Design a bracket that holds the front ends of the side panels on a yard tractor, reaching back from the 10 mm thick edge of a bulkhead; the panels' inner faces lie 6 mm outside that edge. Distances run from the bulkhead's inner face and from the middle of the edge's free length, which is 50 mm or more: a lower panel takes M6 screws on the middle line at 20 and 160 mm and a third at 110, 50 above it, while an upper panel takes one on the line at 110 and another 50 below that. Someone leaning on a panel can put 200 N on the farthest screw, road spray reaches everything, and each vehicle has both places on both sides, so 160 are needed a year if one piece serves them all.

One blank can serve all four places: once the plate is turned over, the upper pattern shares the lower one's offset hole and adds only one more, on the line at 110 mm. So the tab carries four M6 threads: three in a row on the edge's line and one 50 beside it.

It is laser-cut from S235, 6 mm thick, which exactly fills the step between edge and panel and gives a thread one diameter long. The strip is 200 × 44 mm, with a tapered peak for the fourth hole. Ten millimetres of its end lie on the bulkhead's edge and are welded there.

The threads are drilled after welding, through the panel's template, so that welding distortion doesn't shift them. Then the tab is painted together with the bulkhead, against the spray. With 200 N at 160 mm, the 49 mm wide root sees 32,000 / (49 × 6² / 6) = 109 MPa, less than half of the steel's yield.

The model, in CadQuery:

```python
"""Front tab. The bulkhead's inner face lies at x = 90, and the middle line of its edge at y = -25."""

import cadquery as cq

WEB_T = 6
TAB = (200, 44)
TAB_PITCH = 140
TAB_ROW, TAB_MIDDLE = 25, -20  # the front tabs have a second row of screws

FRONT_TAB_HOLES = [(TAB_MIDDLE, -TAB_ROW), (TAB_MIDDLE, TAB_ROW), (-TAB_PITCH / 2, -TAB_ROW), (TAB_PITCH / 2, -TAB_ROW)]  # the upper panel takes the first two, the lower one the last three


def make_front_tab():
    half, low, high = TAB[0] / 2, -TAB_ROW - TAB[1] / 2, TAB_ROW + TAB[1] / 2
    return (
        cq.Workplane("XY")
        .polyline([(-half, low), (half, low), (half, low + TAB[1]), (TAB_MIDDLE + 20, high), (TAB_MIDDLE - 20, high), (-half, low + TAB[1])])
        .close()
        .extrude(-WEB_T)
        .edges("|Z")
        .fillet(5)
        .pushPoints(FRONT_TAB_HOLES)
        .hole(6)
    )


result = make_front_tab()
```
